- Keeps a battery housing from sliding out of an underwater robot's stern, and carries the housing's zinc anode.
- Datum: the housing's axis on its rear cap's face; heights upward, distances to port.
- Cap: 88.9 mm across. M3 × 20 screws on an 82 mm circle, at the top and 60° to each side of it, also hold the cap, which is 8 mm thick over threads 7 mm deep.
- A fixed post ends level with the cap's face, 31 mm up and 53.7 mm to port, with an M6 thread for a thumb screw.
- Anode: 12 mm thick, M6 stud 6 mm long; it needs metallic contact with the cap.
- A power plug, 34 mm across, is centred 13 mm above the axis and is drawn off aft.
- Load: a 4.6 kg housing at 5 g, 226 N aft.
- Sea water; 40 a year.

The post stands outside the cap, so the plate needs an ear that reaches 21 mm beyond the nearest cap screw. A second ear on the other side takes the anode, well away from the plug and from the hand on the thumb screw.

The plate is 6.35 mm 6061-T6, milled to outline. At the screw about 35 mm of width is left, and the ear bends to 226 × 21 × 6/(35 × 6.35²) = 20 MPa. The thickness also suits the fasteners: the anode's 6 mm stud finds a full thread, and an M3 × 20 screw still enters the flange by 5.6 mm.

Three of the cap's own screws hold the plate, so the cap needs no further holes. The lower edge is cut away 35.5 mm above the axis, 5.5 mm clear of the plug.

It is anodised, with threads and contact faces masked, so that the anode protects the housing.

CAD program (build123d, mm):

```python
"""Latch plate."""

import math
from build123d import *

POWER = dict(od=88.9, id=80.9, seal=81.5, z=55, x=(-224, 178))
COLLAR_T = 10
POWER_END = dict(POWER, throat=66, mouth=66, rim=POWER["od"], collar=COLLAR_T, bolts=82, angles=range(0, 360, 60), face_ring=(70, 2))
LATCH_T, LATCH_R, LATCH_ANGLE = 6.35, 62, 60
CLEARANCE = {2: 2.4, 2.5: 2.9, 3: 3.4, 4: 4.5, 5: 5.5, 6: 6.6}
SIDES = (1, -1)


def abreast(half):
    """The corners of an outline that is symmetric about its x axis, from those of its port half."""
    return [*half, *[(c[0], -c[1], *c[2:]) for c in reversed(half) if c[1]]]


def polar(radius, angle):
    return radius * math.cos(math.radians(angle)), radius * math.sin(math.radians(angle))


def outline(corners):
    """A sketch through corners (x, y) or (x, y, radius)."""
    with BuildSketch() as sketch:
        area = sum(a[0] * b[1] - a[1] * b[0] for a, b in zip(corners, [*corners[1:], corners[0]]))
        Polygon(*[c[:2] for c in corners][::1 if area > 0 else -1], align=None)
        for x, y, radius in (c for c in corners if len(c) > 2):
            fillet(sketch.vertices().sort_by_distance((x, y, 0))[0], radius)
    return sketch.sketch


def turned(corners):
    """A solid about z from its half section (radius, z)."""
    with BuildPart() as part:
        revolve(Plane.XZ * outline(corners), Axis.Z)
    return part.part


def spot(at, out):
    """Where a hole starts or a screw sits; its z points out of the work."""
    return Location(Plane(at, z_dir=out))


def cut(spots, tool):
    with Locations(*spots):
        add(tool, mode=Mode.SUBTRACT)


def drill(spots, d, depth, seat=None):
    """Plain holes; seat is a counterbore's diameter and depth."""
    mouth = [(seat[0] / 2, 1), (seat[0] / 2, -seat[1]), (d / 2, -seat[1])] if seat else [(d / 2, 1)]
    cut(spots, turned([(0, 1), *mouth, (d / 2, -depth), (0, -depth)]))


def on_face(points, z, out=1):
    return [spot((x, y, z), (0, 0, out)) for x, y in points]


LATCH_POINTS = [polar(LATCH_R, s * LATCH_ANGLE) for s in SIDES]  # height over the power housing's axis, and distance to port


def bolt_points(end):
    return [polar(end["bolts"] / 2, a) for a in end["angles"]]


LATCH_SCREW_POINTS, PLAIN_SCREW_POINTS = [[p for p in bolt_points(POWER_END) if s * p[0] > 0] for s in SIDES]

with BuildPart() as part:
    extrude(outline(abreast([(47, 64, 16), (24, 69, 10), (12, 35, 4), (35.5, 20, 24)])), LATCH_T)
    drill(on_face(LATCH_SCREW_POINTS, LATCH_T), CLEARANCE[3], LATCH_T + 1)
    for point, d in zip(LATCH_POINTS, (CLEARANCE[6], 6)):
        drill(on_face([point], LATCH_T), d, LATCH_T + 1)

result = part.part
```
